Job: the seat that a quadcopter's motor is screwed to, 4,000 a year. Datum: the motor's axis, with x pointing outward along the arm.

The plate rests on two clamps, 7 mm long and 40 wide, at x = ±22. M3 bolts tie it down at (±22, ±15.5), and M2.5 screws enter the clamps at (±22, 0). The motor may be 60 mm across and must lie flat over all six. It is fixed from below with M3 screws on any circle from 19 to 30 mm, or M4 on 30 mm. Its shaft end, up to 9 mm across, pokes out underneath. The arm's tube, 25 mm across, runs along there with its top 3.5 mm below the plate: shaft end and screw heads must stay clear of it, and the motor is screwed on before the seat goes onto the tube.

Three leads of 3.5 mm leave the motor outward, turn down and enter the arm's hollow tube, whose open end is at x = 28. Branches must not catch them there.

Loads are 50 N upward and a 2 N m tipping moment. It works outdoors and must be cheap.

Between the clamps the plate is a short beam. 50 N × 44 mm / 4 = 550 N mm acts on the 19.6 mm of width left at the middle, which gives 42 MPa in a 2 mm sheet. I estimate 80 MPa with the tipping moment, to be tested. Glass-epoxy breaks at about 350 MPa, so routed FR4 serves and is cheap.

The strip is as wide as the clamps, 40 mm, and swells to 48 mm round the motor, where the bore and slots take most from it. Eight radial slots, 3.2 mm wide, cover the M3 circles; their outer ends open to 4.2 mm for M4. M4 screws go in the four diagonal slots; on the arm's centre line their 4 mm cap heads would strike the tube. A 10 mm bore clears the shaft end.

All six tie-down holes are countersunk, so the heads lie flush under the motor.

Outboard, a 16 by 25 mm window begins at x = 29.5, just past the tube's end, and lets the leads drop. The loop round it reaches 51.5 mm and takes the knocks.

The part in CadQuery (millimetres):

```python
"""Upper motor plate."""

import cadquery as cq

SHEET = 2  # FR4 glass-epoxy without copper, black on both faces, pale at the cut edges
SCREW_HOLE = 3.2  # clears the M3 bolts, and the M2.5 screws too
CLAMP_WIDTH = 40
BOLT_SPAN = 31  # across the tube
TIP_PITCH = 44  # between the two clamps of a motor head
MOTOR_SEAT_D = 48
MOTOR_PLATE_HEEL = 27  # motor axis to the inner end
MOTOR_PLATE_CORNER_R, SEAT_BLEND_R = 1, 8
LOOP_REACH, LOOP_CROWN_R, LOOP_CORNER_R = 51.5, 32, 11
LOOP_WINDOW = (16, 25)
LOOP_WINDOW_X, LOOP_WINDOW_R = 37.5, 3
MOTOR_BORE = 10
MOTOR_CIRCLES = (19, 30)  # standard outrunner bolt circles: M3 from 19 to 30, M4 on 30 in the diagonal slots
MOTOR_SLOTS, MOTOR_SLOT_WIDTH, MOTOR_SLOT_END_D = 8, 3.2, 4.2
COUNTERSINK_D = 6.4  # DIN 7991 M3
HEAD_PIN_HEAD_D = 5.6


def pair(x, y):
    """A place and its mirror image across the centre line."""
    return [(-x, y), (x, y)]


def grid(x_pitch, y_pitch, x=0, y=0):
    return [(x + i * x_pitch / 2, y + j * y_pitch / 2) for i in (-1, 1) for j in (-1, 1)]


HEAD_HOLES = grid(TIP_PITCH, BOLT_SPAN)
HEAD_PIN_HOLES = pair(TIP_PITCH / 2, 0)


def motor_plate(heel, reach):
    """A strip as wide as the clamps, swelling round the motor's seat. The origin is the motor axis, x points outward."""
    return (
        cq.Workplane("XY")
        .box(heel + reach, CLAMP_WIDTH, SHEET, centered=(False, True, False))
        .translate((-heel, 0, 0))
        .union(cq.Workplane("XY").circle(MOTOR_SEAT_D / 2).extrude(SHEET))
        .edges("|Z")
        .filter(lambda e: abs(e.Center().x) < TIP_PITCH / 2)
        .fillet(SEAT_BLEND_R)
        .faces("<X")
        .edges("|Z")
        .fillet(MOTOR_PLATE_CORNER_R)
    )


inner, outer = (d / 2 for d in MOTOR_CIRCLES)

loop = cq.Workplane("XY").slot2D(2 * LOOP_REACH, 2 * LOOP_CROWN_R).extrude(SHEET)
window = (
    cq.Workplane("XY")
    .box(*LOOP_WINDOW, SHEET, centered=(True, True, False))
    .edges("|Z")
    .fillet(LOOP_WINDOW_R)
    .translate((LOOP_WINDOW_X, 0, 0))
)

plate = (
    motor_plate(MOTOR_PLATE_HEEL, 2 * LOOP_REACH)
    .intersect(loop)
    .edges("|Z")
    .filter(lambda e: e.Center().x > LOOP_WINDOW_X)
    .fillet(LOOP_CORNER_R)
    .cut(window)
)

plate = (
    plate.faces(">Z")
    .workplane(origin=(0, 0, 0))
    .pushPoints([(0, 0)])
    .hole(MOTOR_BORE)
    .polarArray((inner + outer) / 2, 0, 360, MOTOR_SLOTS)
    .slot2D(outer - inner + MOTOR_SLOT_WIDTH, MOTOR_SLOT_WIDTH)
    .cutThruAll()
    .polarArray(outer, 0, 360, MOTOR_SLOTS)
    .circle(MOTOR_SLOT_END_D / 2)
    .cutThruAll()
    .pushPoints(HEAD_HOLES)
    .cskHole(SCREW_HOLE, COUNTERSINK_D, 90)
    .pushPoints(HEAD_PIN_HOLES)
    .cskHole(SCREW_HOLE, HEAD_PIN_HEAD_D, 90)
)

result = plate
```
